Inside a sealed control box, current passes from a battery switch to a contactor, and this piece links them. Their M8 studs stand parallel, 23 mm apart, with seats at the same height. A nut 13 mm across flats clamps each end, and thin cable tongues may share a stud. The circuit carries 46 A continuously and 120 A for short peaks behind a 100 A fuse, at 48 V. The vehicle vibrates, and damp can get in when the lid is opened. One per machine, 200 a year.

The studs are so close that a cable with two lugs would not fit between them, so a flat copper link is the natural answer.

Its narrowest section is beside a stud. With 9 mm holes in an 18 mm strip, 9 x 3 mm = 27 mm² remains. That is 1.7 A/mm² continuous and 4.4 A/mm² at peak, so it stays cool in a closed box. The 18 mm width also gives the 13 mm nut a full seat. The holes leave 0.5 mm round each stud, which takes up the position error of two separately mounted switches without straining them.

The ends are round, concentric with the holes, and the whole length is 41 mm. It is laser cut, tumbled so that no burr holds it off its seat, and tinned by 8 µm to keep the contact faces from oxidising.

The part in FreeCAD (millimetres):

```python
"""Bus bar."""

import FreeCAD as App
import Part
from FreeCAD import Vector

CLEAR = {3: 3.4, 4: 4.5, 5: 5.5, 6: 6.6, 8: 9, 10: 11}  # clearance holes
ISOLATOR_AT, CONTACTOR_AT = (49, 51), (4, 51)  # (X, Z) of each switch's centre, on the box wall that carries both
STUD_SPAN = 22
BUS_BAR_W = 18
BUS_BAR_T = 3
BUS_BAR_SPAN = ISOLATOR_AT[0] - CONTACTOR_AT[0] - STUD_SPAN

x = BUS_BAR_SPAN / 2
r = BUS_BAR_W / 2

outline = Part.Wire([
    Part.LineSegment(Vector(-x, -r, 0), Vector(x, -r, 0)).toShape(),
    Part.Arc(Vector(x, -r, 0), Vector(x + r, 0, 0), Vector(x, r, 0)).toShape(),
    Part.LineSegment(Vector(x, r, 0), Vector(-x, r, 0)).toShape(),
    Part.Arc(Vector(-x, r, 0), Vector(-x - r, 0, 0), Vector(-x, -r, 0)).toShape(),
])
bar = Part.Face(outline).extrude(Vector(0, 0, BUS_BAR_T))

for hole_x in (-x, x):
    bar = bar.cut(Part.makeCylinder(CLEAR[8] / 2, BUS_BAR_T + 2, Vector(hole_x, 0, -1)))

result = bar
Part.show(result)
```
